This part closes the drive end of a 2 kW servo motor, carries its main bearing and bolts it to the machine. Distances are from the mounting face; angles are seen from the shaft end.

- Machine: flange 100 mm square, four 9 mm holes on a 115 mm circle, pilot 95 h7, 5 mm high.
- Housing: joint 15 mm behind; bore 93 mm, 6.5 mm deep; M5 threads on a 108 mm circle at 58° and every 90°; a 3 mm dowel, 5 mm proud, on a 100 mm circle at 68°.
- Bearing 25 x 52 x 15, from 2 to 17 mm behind, clamped by a 72 mm plate with three M4 screws on a 60 mm circle.
- Oil seal 30 x 40 x 7, from 0 to 7 mm in front; a coupling may sit 8 mm in front.
- O-ring for the housing joint: 90 mm bore, 1.5 mm cord.
- Windings start 23 mm behind.
- Loads: 606 N radial and 98 N axial at the bearing, 19.11 Nm reaction.
- IP65; 20,000 a year.

The shape has many pockets and 20,000 are needed a year, so I die-cast it in A380 and machine only the working faces. Between bearing hub and flange runs a 3.5 mm web with six ribs. The hub is about 60 mm across, which leaves about 4 mm round the bearing. Lobes and flange corners are cored from the joint side to avoid thick metal.

The bearing seat and the 92.96 mm spigot both open to the rear, so one chucking can turn both. The hub's face stops 0.2 mm short of the bearing's back, so the plate clamps the ring and not the casting. The M4 holes are blind; a through hole would bypass the oil seal. An O-ring groove, 2.15 wide and 1.15 deep, seals the spigot.

The M5 heads sit in notches 7.5 mm deep, below the mounting face. The front hub ends at 7.5 mm, 0.5 mm clear of a coupling.

The part in CadQuery (millimetres):

```python
"""Front shield."""

from math import cos, radians, sin, tan
import cadquery as cq

PITCH = {2: 0.4, 3: 0.5, 4: 0.7, 5: 0.8, 6: 1.0}
CLEARANCE = {2: 2.4, 3: 3.4, 4: 4.5, 5: 5.5}
DRILL_POINT = 140
LEAD_IN = 0.5
STOCK = 0.5  # on the machined faces of the die casting
DRAFT = 1
FRAME = 100
FLANGE_T, FLANGE_R = 12, 7
BOLT_CIRCLE, BOLT_HOLE = 115, 9
PILOT_D, PILOT_H = 95, 5
FRONT_SEAM = -15
FLAT_W, WAIST_D, EDGE_R = 67, 101, 3.5
BORE_D = 93
TIE_CIRCLE = 108
TIE_ANGLE = 58
NOTCH_W = 10.4
FRONT_NOTCH = 7.5
SPIGOT_D, SPIGOT_L = BORE_D - 0.04, 5.5
GLAND_DEEP = 1.15
GLAND_W = 2.15
GLAND_AT = 1.5
DOWEL_D = 3
DOWEL_CIRCLE = 100
DOWEL_ANGLE = 68
DOWEL_HOLE = 3.1
DOWEL_DEEP = 5.5
RECESS_D, LEDGE_D, LEDGE_Z, RECESS_Z = 89, 81, 3.5, 1.5
STEP_D, STEP_Z, HUB_FOOT_D, HUB_D, HUB_Z, BLEND_R, CREST_R = 59, 4, 52, 48, 7.5, 0.8, 0.5
SEAL = (30, 40, 7)  # rubber-covered, with a dust lip; its open side faces out, toward the oil of a gearbox
FRONT_BEARING, FRONT_BEARING_Z = (25, 52, 15), -2  # 6205
FRONT_BEARING_BACK = FRONT_BEARING_Z - FRONT_BEARING[2]
FRONT_HUB_Z = FRONT_BEARING_BACK + 0.2  # the outer ring stands proud, so that the retainer clamps it
FRONT_HUB_D, THROAT_D, RELIEF_D, RELIEF_DEEP = 60, 36, 45, 0.5
POCKET_D, POCKET_Z, RIB_T = 87, -2, 3
LOBE_WALL, LOBE_POCKET, LOBE_FLOOR = 2, (10.5, 19), 3  # the lobes are cored
CORNER_SLOT, CORNER_SLOT_AT, DOWEL_LEAD = (9, 2.3, 6.5), 48.35, 8  # and so are the flange's corners, and a lead for the dowel's hole
RETAINER_CIRCLE, RECESS_HOLE = 60, 4.5
RETAINER_THREAD, RECESS_HOLE_FLOOR = 9.5, -1.5  # both blind, so that nothing passes the seal
RETAINER_OD = 72


def polar(radius, angle):
    return radius * cos(radians(angle)), radius * sin(radians(angle))


def circle_of(diameter, count, start=0):
    return [polar(diameter / 2, start + 360 * k / count) for k in range(count)]


def at_points(tool, points):
    """Copies of a solid at the points."""
    return cq.Workplane("XY").pushPoints(points).eachpoint(lambda loc: tool.val().moved(loc))


def around(tool, count, start=0):
    """Copies of a solid turned about z."""
    return cq.Workplane("XY").polarArray(0, start, 360, count).eachpoint(lambda loc: tool.val().moved(loc))


def half_section(points):
    """The outline to revolve about z, from its (radius, z) corners."""
    return cq.Workplane("XZ").polyline(points).close()


def rounded_outline(corners):
    """A sketch from corners (x, y) or (x, y, radius)."""
    face = cq.Face.makeFromWires(cq.Wire.makePolygon([cq.Vector(*c[:2]) for c in corners], close=True))
    for radius in sorted({c[2] for c in corners if len(c) > 2}):
        spots = [cq.Vector(*c[:2]) for c in corners if c[2:] == (radius,)]
        face = face.fillet2D(radius, [v for v in face.Vertices() if any((v.Center() - s).Length < 1e-4 for s in spots)])
    return cq.Sketch().face(face.outerWire())


def drill_tip(diameter):
    return diameter / 2 / tan(radians(DRILL_POINT / 2))


def tap_drill(size, thread):
    """Diameter and full depth of the hole under a blind thread."""
    return size - PITCH[size], thread + 2 * PITCH[size]


def blind_hole(diameter, depth):
    """A drilled hole that goes up from z = 0."""
    return half_section([(0, 0), (diameter / 2, 0), (diameter / 2, depth), (0, depth + drill_tip(diameter))]).revolve()


def tapped_hole(size, thread):
    return blind_hole(*tap_drill(size, thread)).union(cq.Workplane("XY").circle(size / 2).extrude(thread))


TIES = circle_of(TIE_CIRCLE, 4, TIE_ANGLE)
DOWEL = polar(DOWEL_CIRCLE / 2, DOWEL_ANGLE)
BOLTS = circle_of(BOLT_CIRCLE, 4, 45)
RETAINER_SCREWS = circle_of(RETAINER_CIRCLE, 3, 90)


def frame_outline(inset=0.0):
    """Four flats with relieved corners: the outline of the housing and of the shield where it meets it."""
    frame, flat = FRAME - 2 * inset, FLAT_W - 2 * inset
    return (
        cq.Sketch()
        .circle(WAIST_D / 2 - inset)
        .rect(frame, frame, mode="i")
        .rect(frame, flat)
        .rect(flat, frame)
        .clean()
        .vertices()
        .fillet(EDGE_R)
    )


def spigot(diameter, face, length, outside):
    """The turned line of a joint face and its spigot, from the outside to the spigot's end; length is signed."""
    r, way = diameter / 2, (1 if length > 0 else -1)
    return [(outside, face), (r, face), (r, face + length - way * LEAD_IN), (r - LEAD_IN, face + length)]


def gland(diameter, face, way):
    """The O-ring groove of a spigot."""
    r, near, far = diameter / 2, face + way * GLAND_AT, face + way * (GLAND_AT + GLAND_W)
    return [(r + 1, near), (r - GLAND_DEEP, near), (r - GLAND_DEEP, far), (r + 1, far)]


def notch(floor, top, spread):
    """The room for a tie screw's head, open toward +y, with draft."""
    low, high = NOTCH_W - spread, NOTCH_W + spread
    return (
        cq.Workplane("XY", origin=(0, NOTCH_W, floor))
        .slot2D(2 * NOTCH_W + low, low, 90)
        .workplane(offset=top - floor)
        .slot2D(2 * NOTCH_W + high, high, 90)
        .loft(ruled=True)
    )


def rib(inner, outer, floor, top):
    """A drafted radial rib along +x."""
    return (
        cq.Workplane("YZ", origin=(inner, 0, 0))
        .polyline([(-RIB_T / 2 - 0.3, floor), (RIB_T / 2 + 0.3, floor), (RIB_T / 2 - 0.3, top), (-RIB_T / 2 + 0.3, top)])
        .close()
        .extrude(outer - inner)
    )


def boss(foot_d, floor, top):
    """A boss with 3 degrees of draft."""
    return half_section([(0, floor), (foot_d / 2, floor), (foot_d / 2 - abs(top - floor) * tan(radians(3)), top), (0, top)]).revolve()


FRONT_SPIGOT_END = FRONT_SEAM - SPIGOT_L
FRONT_FACE = [(FRAME * 0.72, 0), (PILOT_D / 2, 0), (PILOT_D / 2, PILOT_H - LEAD_IN), (PILOT_D / 2 - LEAD_IN, PILOT_H), (RECESS_D / 2 - 0.5, PILOT_H)]
SEAL_BORE = [(SEAL[1] / 2 + 0.8, HUB_Z), (SEAL[1] / 2, HUB_Z - 0.8), (SEAL[1] / 2, 0), (THROAT_D / 2 - 1.5, 0)]
FRONT_JOINT = [*spigot(SPIGOT_D, FRONT_SEAM, -SPIGOT_L, FRAME * 0.62), (POCKET_D / 2 - 0.5, FRONT_SPIGOT_END)]
FRONT_SEAT = [(RETAINER_OD / 2 + 1, FRONT_HUB_Z), (FRONT_BEARING[1] / 2 + LEAD_IN, FRONT_HUB_Z), (FRONT_BEARING[1] / 2, FRONT_HUB_Z + LEAD_IN),
              (FRONT_BEARING[1] / 2, FRONT_BEARING_Z), (RELIEF_D / 2, FRONT_BEARING_Z), (RELIEF_D / 2 - RELIEF_DEEP, FRONT_BEARING_Z + RELIEF_DEEP),
              (THROAT_D / 2, FRONT_BEARING_Z + RELIEF_DEEP), (THROAT_D / 2, 1)]


def cored_hole(diameter, start, end):
    """What a core pin forms, with 2 degrees of draft."""
    return half_section([(0, start), (diameter / 2, start), (diameter / 2 - abs(end - start) * tan(radians(2)), end), (0, end)]).revolve()


def lobe_pockets(face, floor):
    """Cored from the joint face: a pocket in each lobe that has no screw, and a lead for the dowel's hole beside each screw."""
    x, y = FRAME / 2 - LOBE_WALL, FLAT_W / 2 - LOBE_WALL
    corners = [(x, y - LOBE_POCKET[1], 1.5), (x, y, 1.5), (x - LOBE_POCKET[0], y, 1.5)]
    pocket = (
        cq.Workplane("XY", origin=(0, 0, face - STOCK))
        .placeSketch(rounded_outline(corners))
        .extrude(floor - face + STOCK, taper=3)
        .faces(">Z")
        .edges()
        .fillet(0.6)
    )
    lead = cq.Solid.makeCone(DOWEL_D / 2, DOWEL_D / 2 - 0.3, min(floor - face, DOWEL_LEAD) + STOCK, cq.Vector(*DOWEL, face - STOCK))
    return [around(pocket, 4), around(cq.Workplane(obj=lead), 4)]


def front_cores():
    """The pockets and holes that the die's core forms in the front shield."""
    ties = at_points(cored_hole(CLEARANCE[5] - STOCK, FRONT_SEAM - STOCK, -FRONT_NOTCH), TIES)
    leads = at_points(cored_hole(3, FRONT_HUB_Z - STOCK, FRONT_HUB_Z + 8), RETAINER_SCREWS)
    slots = (
        cq.Workplane("XY", origin=(0, 0, FRONT_SEAM - STOCK))
        .polarArray(CORNER_SLOT_AT, 45, 360, 4)
        .slot2D(*CORNER_SLOT[:2], 90)
        .extrude(CORNER_SLOT[2] + STOCK, taper=2)
    )
    return [*lobe_pockets(FRONT_SEAM, -LOBE_FLOOR), slots, ties, leads]


def front_shield_casting():
    """As it leaves the die, which parts at the back of the flange: a web of 3.5 with ribs between the bearing's hub and the cored flange."""
    neck, hub, end = FRONT_SEAM - STOCK, FRONT_HUB_Z - STOCK, FRONT_SPIGOT_END - STOCK
    pilot, seal, throat, seat, spigot_r = PILOT_D / 2 + STOCK, SEAL[1] / 2 - STOCK, THROAT_D / 2 - STOCK, FRONT_BEARING[1] / 2 - STOCK, SPIGOT_D / 2 + STOCK
    front = [(pilot + 0.2, STOCK), (pilot, PILOT_H + STOCK), (RECESS_D / 2 + 0.5, PILOT_H + STOCK), (RECESS_D / 2, LEDGE_Z, BLEND_R), (LEDGE_D / 2, LEDGE_Z, CREST_R),
             (LEDGE_D / 2 - 0.8, RECESS_Z, BLEND_R), (STEP_D / 2 + 0.5, RECESS_Z, BLEND_R), (STEP_D / 2 - 0.5, STEP_Z, CREST_R), (HUB_FOOT_D / 2, STEP_Z, BLEND_R), (HUB_D / 2, HUB_Z, CREST_R)]
    bores = [(seal + 0.2, HUB_Z), (seal - 0.2, STOCK, BLEND_R), (throat - 0.15, STOCK), (throat, FRONT_BEARING_Z - STOCK), (seat - 0.3, FRONT_BEARING_Z - STOCK, BLEND_R), (seat + 0.25, hub)]
    rear = [(FRONT_HUB_D / 2 - 0.5, hub), (FRONT_HUB_D / 2 + 0.2, POCKET_Z, 1.5), (POCKET_D / 2 - 0.6, POCKET_Z, 1.5), (POCKET_D / 2, end),
            (spigot_r, end), (spigot_r + 0.2, neck), (pilot + 0.2, neck)]
    flange = (
        cq.Workplane("XY", origin=(0, 0, -FLANGE_T))
        .placeSketch(cq.Sketch().rect(FRAME, FRAME).vertices().fillet(FLANGE_R))
        .extrude(FLANGE_T + STOCK, taper=DRAFT)
    )
    back = (
        cq.Workplane("XY", origin=(0, 0, -FLANGE_T))
        .placeSketch(frame_outline(), frame_outline(0.07).moved(cq.Location(cq.Vector(0, 0, neck + FLANGE_T))))
        .loft(ruled=True)
    )
    casting = (
        flange.union(back)
        .cut(cq.Workplane("XY").circle(PILOT_D / 2).extrude(-neck, both=True))
        .union(cq.Workplane("XZ").placeSketch(rounded_outline([*front, *bores, *rear])).revolve())
        .union(around(rib(FRONT_HUB_D / 2 - 1, POCKET_D / 2 + 1, POCKET_Z + 0.5, -FLANGE_T + 1), 6, 30))
        .union(at_points(boss(9, POCKET_Z + 0.5, hub), circle_of(RETAINER_CIRCLE + 1, 3, 90)))
        .cut(around(notch(-FRONT_NOTCH, STOCK, 0.4).translate((*TIES[0], 0)), 4))
        .cut(at_points(cored_hole(BOLT_HOLE - STOCK, STOCK, -FLANGE_T), BOLTS))
        .cut(at_points(cored_hole(RECESS_HOLE, STEP_Z, RECESS_HOLE_FLOOR), RETAINER_SCREWS))
    )
    for core in front_cores():
        casting = casting.cut(core)
    return casting


def turned_away(line, to):
    """All that lies between a turned line and the level `to`."""
    return half_section([*line, (line[-1][0], to), (line[0][0], to)]).revolve()


shield = front_shield_casting()
for line, to in ((FRONT_FACE, HUB_Z), (SEAL_BORE, HUB_Z + 1), (FRONT_JOINT, FRONT_SPIGOT_END - 2), ([*FRONT_SEAT, (0, 1)], FRONT_HUB_Z - 2)):
    shield = shield.cut(turned_away(line, to))

result = (
    shield.cut(half_section(gland(SPIGOT_D, FRONT_SEAM, -1)).revolve())
    .cut(cq.Workplane("XY").pushPoints(BOLTS).circle(BOLT_HOLE / 2).extrude(FRAME, both=True))
    .cut(cq.Workplane("XY").pushPoints(TIES).circle(CLEARANCE[5] / 2).extrude(FRAME, both=True))
    .cut(at_points(tapped_hole(4, RETAINER_THREAD), [(x, y, FRONT_HUB_Z) for x, y in RETAINER_SCREWS]))
    .cut(blind_hole(DOWEL_HOLE, DOWEL_DEEP).translate((*DOWEL, FRONT_SEAM)))
)
```
